An operator reads the state of a three-position switch through two small windows. This part turns with the switch shaft behind them. Seen from the front, with the shaft's axis as origin:

- Upper window, "in service": 49 left, 75.5 up. Lower window, "earthed": 74 left, 64.5 down. Both are 7 wide and 17 high. Their centres are 1049 and 909 above the floor.
- The shaft's end lies 26 behind the front of the windows' sheet. That sheet's left edge is folded back 20 deep, 112 from the axis.
- The shaft turns 49° clockwise for service and 49° anticlockwise for earth, within a tenth of a second. In the middle position both windows must stay dark.
- Shaft end: 12 mm across, flat, with an M4 thread.
- Handle sockets, up to 30 mm across, come in on axes 76.5 above and below. The cabinet's side is 115 to the left.
- It must stand out against a dark room.

Make 600 a year.

The shaft starts and stops hard, so the flag should be light: 1.5 mm aluminium, laser cut, folded twice and painted white. An M4 screw clamps its 18 mm hub to the shaft's end. Its friction alone would not hold the angle safely: if the screw worked loose, the arm would sag anticlockwise, and 28° from the middle position the rim would begin to show "earthed" when nothing is. So the hub has a 2.1 mm hole, 4 mm to the left of the axis, for a 2 mm pin. The hub stays free of paint, which would close the hole on the pin.

The shaft's designer is asked for that pin: set in the shaft's end, 4 mm to the left of its axis in the middle position, and standing out 1.2 mm, so that the screw's head still clamps the flag. It holds the angle until the screw has backed out 1.2 mm, or 1.7 turns; threadlocker on the screw keeps it from getting that far.

A 16 mm arm, stepped 15 mm forward, carries a curved rim from 75 to 105 mm radius. At rest the rim spans 155° to 188°. The windows lie near 123° and 221°, so both are dark. A 49° turn puts the rim's middle within 1° of either window, with about 10° to spare at each end.

The rim passes 10 mm inside the cabinet's wall and 7 mm inside the sheet's folded edge. Swung up, it stays about 6 mm from the handle's socket.

The two windows are not equally far out. Seen straight on, the rim covers nearly all of the lower one and fills the upper one. If it started at 90 mm radius, it would cover only about the outer half of the upper one.

A standing operator looks down through them, and there a flat flag would fail. From eyes 1.6 m up and 1 m away, the line of sight through the lower window would drop 17 mm on its way to it and pass 110 mm from the axis, beyond the rim: only about an eighth of the window would show white. That is why the arm steps forward and the rim reaches in to 75 mm radius. From the same place it fills the upper window and about three quarters of the lower one.

CAD program (CadQuery, mm):

```python
"""Position flag. Shows in the upper window in service and in the lower one when earthed."""

from math import cos, radians, sin
import cadquery as cq


def polar(centre, radius, angle):
    return (centre[0] + radius * cos(radians(angle)), centre[1] + radius * sin(radians(angle)))


ZERO = (0, 0)
CLEAR = {3: 3.4, 4: 4.5, 5: 5.5, 6: 6.6, 8: 9, 10: 11, 12: 13.5}
SKIN = 1.5
STEP = 15  # brings the rim forward, so that a standing operator sees it through the windows


def stepped_arm(fold, end, width):
    """A bar from the axis to the left, folded forward by STEP at this distance, inside radius SKIN."""
    return (
        cq.Workplane("XZ")
        .moveTo(0, 0)
        .lineTo(SKIN - fold, 0)
        .tangentArcPoint((-2 * SKIN, 2 * SKIN))
        .lineTo(-fold - SKIN, STEP - SKIN)
        .tangentArcPoint((-SKIN, SKIN))
        .lineTo(-end, STEP)
        .lineTo(-end, STEP + SKIN)
        .lineTo(-fold - 2 * SKIN, STEP + SKIN)
        .tangentArcPoint((2 * SKIN, -2 * SKIN))
        .lineTo(-fold, 2 * SKIN)
        .tangentArcPoint((SKIN, -SKIN))
        .lineTo(0, SKIN)
        .close()
        .extrude(width / 2, both=True)
    )


def sector(inner, outer, first, last):
    """A part of a ring."""
    middle = (first + last) / 2
    return (
        cq.Workplane("XY")
        .moveTo(*polar(ZERO, inner, first))
        .threePointArc(polar(ZERO, inner, middle), polar(ZERO, inner, last))
        .lineTo(*polar(ZERO, outer, last))
        .threePointArc(polar(ZERO, outer, middle), polar(ZERO, outer, first))
        .close()
        .extrude(SKIN)
    )


result = (
    cq.Workplane("XY")
    .circle(9)
    .extrude(SKIN)
    .union(stepped_arm(30, 94, 16))
    .union(sector(75, 105, 155, 188).translate((0, 0, STEP)))
    .faces(">Z")
    .workplane(origin=(0, 0, 0))
    .hole(CLEAR[4])
    .pushPoints([(-4, 0)])
    .hole(2.1)  # for the 2 mm pin in the shaft's end, which holds the angle
)
```
